Design the fixed base under a robot's turning waist. Datum: centre of its underside, z up.

- Below: a flat steel top, 690 square, with eight M16 at (±245, ±165) and (±165, ±245), and 12 mm dowels at (±212, −212).
- At z = 166: the waist gearbox's output, with a 230 pilot, nine M16 in three groups on a 176 circle, a 12 mm pin at radius 100 and a 6 mm grease outlet at (0, 108), which must drain to the outside.
- On the axis: a 58 mm cable tube, pressed in. Its leads loop inside the base and leave through an upright 166 × 122 plate on the −x side, centred at z = 69.
- A 27 mm pin hangs from the turret at radius 213, down to z = 187. It must be stopped on the −x side, just past 170° of turn either way, taking 2.2 kJ. The turret clears z = 220 there.
- An 8 mm pin, put through the turret at radius 206, sets the waist's zero. It needs a hole on the −x side.
- Over the leads' way out: a battery holder, 21 across, on two M4 screws 50 apart. Its cell is changed from above.

Tilting moment: 12.3 kN m in work, 24.6 in a crash. Indoors, 120 a year.

A hollow shape with a lead box on one side and a stop on top suits a sand casting, and 120 a year pays for the pattern. It is cast on its sole with one core. The iron is ductile: in a crash the corner of the box's opening may see about 305 MPa (estimate), which grey iron would not bear.

A cone with walls about 13 thick carries the tilt from the deck to the bolts and leaves its inside free for the leads. The deck is 26 thick under the gearbox. Four ribs run down between the pairs of bolts. The flange is 564 over flats and 20 thick, with pads of 32 under the bolt heads.

The stop block rises to z = 200, so it overlaps the pin by 13 mm. Its foot spreads from about 39 to 104 in the direction in which it is struck.

Sole, deck and seats are milled.

The part in build123d (millimetres):

```python
"""Base."""

import math
from collections import namedtuple
from functools import cache
from build123d import *

def polar(radius, angle, about=(0, 0)):
    return about[0] + radius * math.cos(math.radians(angle)), about[1] + radius * math.sin(math.radians(angle))


def clusters(d, count, pitch, first, about=(0, 0)):
    """Three groups of holes, which lie between the cranks of a cycloidal reducer."""
    return [polar(d / 2, first + 120 * g + pitch * (k - (count - 1) / 2), about) for g in range(3) for k in range(count)]


def four(x, y, about=(0, 0)):
    return [(about[0] + sx * x, about[1] + sy * y) for sx, sy in ((1, 1), (-1, 1), (-1, -1), (1, -1))]


def mirrored(values):
    return sorted([*values, *(-v for v in values)])


WAIST_ZERO_PIN = 8
DRAFT, STOCK, LEAD_IN = 1.5, 3, 0.5
RAMP, RAMP_ANGLE = 3, 30  # leads an O-ring into its bore
FIXTURE = 6.6  # holes by which a casting is bolted to the machine table
DOWEL_SLIP = 0.02
PITCH = {3: 0.5, 4: 0.7, 5: 0.8, 6: 1, 8: 1.25, 10: 1.5, 12: 1.75, 16: 2}
TAP_DRILL = {3: 2.5, 4: 3.3, 5: 4.2, 6: 5, 8: 6.8, 10: 8.5, 12: 10.2, 16: 14}
CLEAR = {3: 3.4, 4: 4.5, 5: 5.5, 6: 6.6, 8: 9, 10: 11, 12: 13.5, 16: 17.5}
SUNK_HEAD = 2.24  # ISO 10642, times the thread
GREASE_PLUG = 10
GREASE_PITCH = 1
GREASE_THREAD = 10
GREASE_WAY = 6
Reducer = namedtuple("Reducer", "d spigot carrier nose front back long plate bore circle count screw crank_at sun crank first output ratio pin pin_angle dowel dowels")
WAIST_UNIT = Reducer(322, 270, 230, 8, 8, 36, 88, 30, 66, 296, 16, 12, 78, 44, 26, 90, [(16, clusters(176, 3, 24, 90))], 34.86, 12, 0, 12, [polar(100, 130)])
Bearing = namedtuple("Bearing", "bore d wide")
TUBE_SEAL = Bearing(58, 80, 8)
BASE_HALF, BASE_CORNER, FLANGE_HIGH, PAD_HIGH, DECK_TOP, DECK_SEAT, DECK_UNDER = 282, 173, 20, 32, 170, 166, 140
BASE_BOLTS = four(245, 165) + four(165, 245)
BASE_DOWELS, DOWEL, BASE_FIXTURE = [(212, -212), (-212, -212)], 12, [(262, 0), (-90, 262), (-90, -262)]  # the fixture holes
BASE_CONE = [(0, 10, 0), (241, 10, 0), (197, 92, 40), (190, 167, 6), (0, 167, 0)]
BASE_HOLLOW = [(0, -30, 0), (225, -30, 0), (226, 8, 20), (183, 89, 110), (178, 144, 14), (116, 144, 4), (112, 137, 3), (0, 137, 0)]
BOX_BACK, BOX_TOP, BOX_WALL = -326, 138, 12
BOX_PLAN = [(-331, -90, 6), (-283, -109, 10), (-140, -109, 16), (-140, 109, 16), (-283, 109, 10), (-331, 90, 6)]
PANEL_MID = 69
PANEL_OPENING = (136, 98)
PANEL_SCREWS = four(76, 44, (0, PANEL_MID))
BASE_EARTH = (59, 107)
CELL_AT = (-264, -64)
HOLDER_D = 21
HOLDER_SCREWS = [(s, 0) for s in mirrored([25])]
EARTH_PAD, EARTH_PAD_UNDER = (-270, -246, 49, 110), 96  # looks at the panel's opening
STOP_RADIUS = 213
STOP_BLOCK = (40, 40, 200)
STOP_BLOCK_AT, STOP_FOOT = (7 - STOP_RADIUS, 0), (104, 130, 180)  # the foot spreads the way that the block is struck: width, from and to what height
DRAIN_AT, DRAIN_LEVEL, DRAIN_MOUTH = 108, 155, 191.5  # the waist's grease leaves through carrier and deck


def outline(corners, z=0, inset=0):
    """A closed outline, anticlockwise through corners (x, y, radius), moved inward by inset."""
    points, bends = [Vector(c[0], c[1], z) for c in corners], []
    for k, point in enumerate(points):
        come, go = (point - points[k - 1]).normalized(), (points[(k + 1) % len(points)] - point).normalized()
        turn = math.atan2(come.cross(go).Z, come.dot(go))
        side, left = math.copysign(1, turn), Vector(0, 0, 1).cross(come + go).normalized()
        point += left * (inset / math.cos(turn / 2))
        radius = max(corners[k][2] - side * inset, 1) if corners[k][2] else 0
        reach = radius * math.tan(abs(turn) / 2)
        bends.append((point - come * reach, point + left * (side * radius * (1 / math.cos(turn / 2) - 1)), point + go * reach))
    edges = []
    for (start, middle, end), after in zip(bends, bends[1:] + bends[:1]):
        if (end - start).length > 1e-6:
            edges.append(Edge.make_three_point_arc(start, middle, end))
        if (after[0] - end).length > 1e-6:
            edges.append(Edge.make_line(end, after[0]))
    return Wire(edges)


def oblong(x0, x1, y0, y1, radius):
    return [(x0, y0, radius), (x1, y0, radius), (x1, y1, radius), (x0, y1, radius)]


def centred(size, radius, at=(0, 0)):
    return oblong(at[0] - size[0] / 2, at[0] + size[0] / 2, at[1] - size[1] / 2, at[1] + size[1] / 2, radius)


def lofted(*outlines):
    return Solid.make_loft(list(outlines), ruled=True)


def softened(solid, radius, *levels):
    """Rounds the edges that lie at these heights."""
    edges = [e for e in solid.edges() for z in levels if abs(e.position_at(0).Z - z) + abs(e.position_at(0.5).Z - z) < 1e-4]
    return solid.fillet(radius, edges) if radius else solid


def slab(corners, z0, z1, parting, edge=0, inset=0, draft=DRAFT):
    """An outline raised from z0 to z1, with draft away from the parting and rounded free edges."""
    widest = min(max(parting, z0), z1)
    insets = {z: inset + abs(z - widest) * math.tan(math.radians(draft)) for z in sorted({z0, widest, z1})}
    corners = [(x, y, max(radius, max(insets.values()) + edge + 1)) for x, y, radius in corners]
    solid = lofted(*(outline(corners, z, inward) for z, inward in insets.items()))
    return softened(solid, edge, *(z for z in (z0, z1) if z != widest))


def turned(profile):
    """A solid of revolution about Z through corners (radius, z) or (radius, z, rounding)."""
    return Solid.revolve(Face(outline([(*p, 0)[:3] for p in profile])).rotate(Axis.X, 90), 360, Axis.Z)


def boss(at, d, z0, z1, parting, edge=0):
    widest = min(max(parting, z0), z1)
    side = [(d / 2 - abs(z - widest) * math.tan(math.radians(DRAFT)), z, edge * (z != widest)) for z in sorted({z0, widest, z1})]
    return Pos(*at) * turned([(0, z0), *side, (0, z1)])


def sleeve(bore, d, z0, z1):
    return turned([(bore / 2, z0), (d / 2, z0), (d / 2, z1), (bore / 2, z1)])


def prism(corners, z0, z1):
    return Solid.extrude(Face(outline(corners, z0)), (0, 0, z1 - z0))


def blend(solid, radius):
    """Adds a solid to the part that is being built, with a fillet where the two meet."""
    add(solid)
    fillet(edges(Select.NEW), radius)


Cut = namedtuple("Cut", "kind name axis points d top floor rough pitch", defaults=[0, 0])


def faced(name, axis, points, d, top, floor, rough=0):
    """A round area milled down to floor; rough is the hole that is already there."""
    return Cut("face", name, axis, points, d, top, floor, rough)


def planed(name, axis, point, size, top, floor):
    return Cut("plane", name, axis, [point], size, top, floor)


def seat(name, axis, points, d, top, floor, rough=0):
    """An H7 bore with a lead-in."""
    return Cut("seat", name, axis, points, d, top, floor, rough)


def drilled(name, axis, points, d, top, floor):
    return Cut("drill", name, axis, points, d, top, floor)


def tapped(name, axis, points, screw, top, floor, pitch=0):
    return Cut("tap", name, axis, points, screw, top, floor, pitch=pitch or PITCH[screw])


def grease_port(name, axis, points, top, end, way=GREASE_WAY):
    """A blind thread for a taper plug, and the way on from it to the gear room."""
    floor = top + math.copysign(GREASE_THREAD, end - top)
    return [tapped(f"{name} plug", axis, points, GREASE_PLUG, top, floor, GREASE_PITCH), drilled(f"{name} way", axis, points, way, floor, end)]


def reamed(name, axis, points, d, top, floor):
    return Cut("ream", name, axis, points, d, top, floor)


def fixture(axis, points, top, floor):
    return Cut("fixture", "fixture holes", axis, points, FIXTURE, top, floor)


def in_space(axis, point, level):
    u, v = point
    return Vector({"X": (level, u, v), "Y": (u, level, v), "Z": (u, v, level)}[axis])


def tool_way(cut):
    return in_space(cut.axis, (0, 0), math.copysign(1, cut.top - cut.floor))


def pilot_hole(cut):
    """Diameter and full depth of the drill that a hole starts with."""
    depth = abs(cut.top - cut.floor)
    if cut.kind == "tap":
        return TAP_DRILL[cut.d] if cut.pitch == PITCH[cut.d] else cut.d - cut.pitch, depth + 3 * cut.pitch
    if cut.kind == "ream":
        return cut.d - (0.2 if cut.d < 13 else 0.5), depth + 0.5
    return CLEAR[cut.d] if cut.kind == "countersink" else cut.d, depth


def machine(cuts):
    """Takes these features off the part that is being built."""
    for cut in cuts:
        depth = abs(cut.top - cut.floor)
        if cut.kind == "plane":
            a, b = (in_space(cut.axis, (cut.points[0][0] + s * cut.d[0] / 2, cut.points[0][1] + s * cut.d[1] / 2), level) for s, level in ((-1, cut.top), (1, cut.floor)))
            add(Solid.make_box(*(abs(v) for v in b - a), Plane(tuple(map(min, zip(a, b))))), mode=Mode.SUBTRACT)
            continue
        r, (drill, drill_depth) = cut.d / 2, pilot_hole(cut)
        point = [(0, -drill_depth - 0.3 * drill), (drill / 2, -drill_depth)]
        side = {"seat": [(0, -depth), (r, -depth), (r, -LEAD_IN), (r + LEAD_IN, 0)],
                "ring seat": [(0, -depth), (r, -depth), (r, -RAMP), (r + RAMP * math.tan(math.radians(RAMP_ANGLE)), 0)],
                "drill": [*point, (r, 0)],
                "fixture": [*point, (r, 0)],
                "countersink": [*point, (drill / 2, drill / 2 - SUNK_HEAD * r), (SUNK_HEAD * r, 0)],
                "tap": [*point, (drill / 2, -depth), (r, -depth), (r, 0)],
                "ream": [*point, (drill / 2, -depth), (r, -depth), (r, 0)]}.get(cut.kind, [(0, -depth), (r, -depth), (r, 0)])
        tool = turned([(r + depth, -2 * depth), (r + depth, depth), (r - 2 * depth, depth)] if cut.kind == "edge" else [*side, (0, 0)])
        add([Plane(in_space(cut.axis, p, cut.top), z_dir=tool_way(cut)).location * tool for p in cut.points], mode=Mode.SUBTRACT)


def moved(points, to):
    return [(to[0] + x, to[1] + y) for x, y in points]


def turned_over(points):
    return [(x, -y) for x, y in points]


def casting(skin, rooms, cuts):
    """A casting: its outside, less the cored rooms, then machined."""
    with BuildPart() as part:
        add(skin)
        for room in rooms:
            add(room, mode=Mode.SUBTRACT)
        machine(cuts)
    return part.part


BASE_PLAN = [(BASE_HALF, -BASE_CORNER, 40), (BASE_HALF, BASE_CORNER, 40), (BASE_CORNER, BASE_HALF, 40), (-BASE_CORNER, BASE_HALF, 40),
             (-BASE_HALF, BASE_CORNER, 40), (-BASE_HALF, -BASE_CORNER, 40), (-BASE_CORNER, -BASE_HALF, 40), (BASE_CORNER, -BASE_HALF, 40)]


@cache
def base_skin():
    with BuildPart() as part:
        add(slab(BASE_PLAN, -STOCK, PAD_HIGH + 2, -STOCK, 4))
        with PolarLocations(0, 4):
            add(slab([(150, -95, 10), (310, -165, 10), (310, 165, 10), (150, 95, 10)], FLANGE_HIGH, 50, 50, 5), mode=Mode.SUBTRACT)
        blend(turned(BASE_CONE), 4)
        blend(boss((0, 0), 262, 160, DECK_TOP + STOCK, 0, 2), 3)
        with PolarLocations(0, 4, start_angle=45):
            blend(lofted(outline(oblong(170, 262, -13, 13, 11), 25), outline(oblong(170, 193, -9, 9, 8), 132)), 3)  # ribs
        blend(slab(BOX_PLAN, -STOCK, BOX_TOP, -STOCK, 5), 4)
        split(bisect_by=Plane.YZ.offset(BOX_BACK))
        (thick, wide, top), (foot, sole, waist) = STOP_BLOCK, STOP_FOOT
        block = lofted(*(outline(centred((thick + 2, across), 7, STOP_BLOCK_AT), z, (z - sole) * math.tan(math.radians(DRAFT))) for across, z in ((foot, sole), (wide + 2, waist), (wide + 2, top))))
        blend(softened(block, 3, top), 4)
    return part.part


def base_rooms():
    return [turned(BASE_HOLLOW), sleeve(0, TUBE_SEAL.bore - 8, 120, 200),
            slab(BOX_PLAN, -30, BOX_TOP - BOX_WALL, -STOCK, 6, BOX_WALL) - slab(oblong(*EARTH_PAD, 4), EARTH_PAD_UNDER, BOX_TOP, BOX_TOP, 2, draft=0),
            Plane.YZ.location * prism(centred(PANEL_OPENING, 10, (0, PANEL_MID)), -345, -300)]


BASE_CUTS = [
    fixture("Z", BASE_FIXTURE, -STOCK, FLANGE_HIGH + 1),
    fixture("Z", BASE_FIXTURE, -STOCK, 7)._replace(d=22),
    planed("sole", "Z", (-25, 0), (640, 590), -STOCK - 1, 0),
    faced("underside of the deck", "Z", [(0, 0)], 240, DECK_UNDER - STOCK - 1, DECK_UNDER, 44),
    faced("deck", "Z", [(0, 0)], 280, DECK_TOP + STOCK + 1, DECK_TOP, 44),
    seat("carrier pilot", "Z", [(0, 0)], WAIST_UNIT.carrier, DECK_TOP, DECK_SEAT, 44),
    seat("tube seat", "Z", [(0, 0)], TUBE_SEAL.bore, DECK_SEAT, DECK_UNDER - 1, 48),
    faced("bolt seats", "Z", BASE_BOLTS, 34, PAD_HIGH + STOCK, PAD_HIGH),
    drilled("cell holder", "Z", [CELL_AT], HOLDER_D + 1, BOX_TOP, BOX_TOP - BOX_WALL - 1),
    drilled("base bolts", "Z", BASE_BOLTS, CLEAR[16], PAD_HIGH, -1),
    drilled("carrier screws", "Z", turned_over(WAIST_UNIT.output[0][1]), CLEAR[16], DECK_SEAT, DECK_UNDER - 1),
    reamed("carrier dowel", "Z", turned_over(WAIST_UNIT.dowels), WAIST_UNIT.dowel, DECK_SEAT, DECK_SEAT - WAIST_UNIT.dowel),
    reamed("zero pin", "Z", [STOP_BLOCK_AT], WAIST_ZERO_PIN, STOP_BLOCK[2], STOP_BLOCK[2] - 10),
    *grease_port("drain", "Y", [(0, DRAIN_LEVEL)], DRAIN_MOUTH, DRAIN_AT - 2, GREASE_PLUG - GREASE_PITCH),
    drilled("drain", "Z", [(0, DRAIN_AT)], GREASE_WAY, DECK_SEAT, DRAIN_LEVEL),
    reamed("locating dowel", "Z", BASE_DOWELS[:1], DOWEL + DOWEL_SLIP, 0, PAD_HIGH + STOCK),
    drilled("clocking dowel", "Z", BASE_DOWELS[1:], DOWEL + 0.5, 0, PAD_HIGH + STOCK),
    tapped("earth screw", "X", [BASE_EARTH], 5, EARTH_PAD[0], EARTH_PAD[0] + 13),
    tapped("holder screws", "Z", moved(HOLDER_SCREWS, CELL_AT), 4, BOX_TOP, BOX_TOP - BOX_WALL - 2),
    tapped("panel screws", "X", PANEL_SCREWS, 5, BOX_BACK, BOX_BACK + 11)]


@cache
def make_base():
    return casting(base_skin(), base_rooms(), BASE_CUTS)


result = make_base()
```
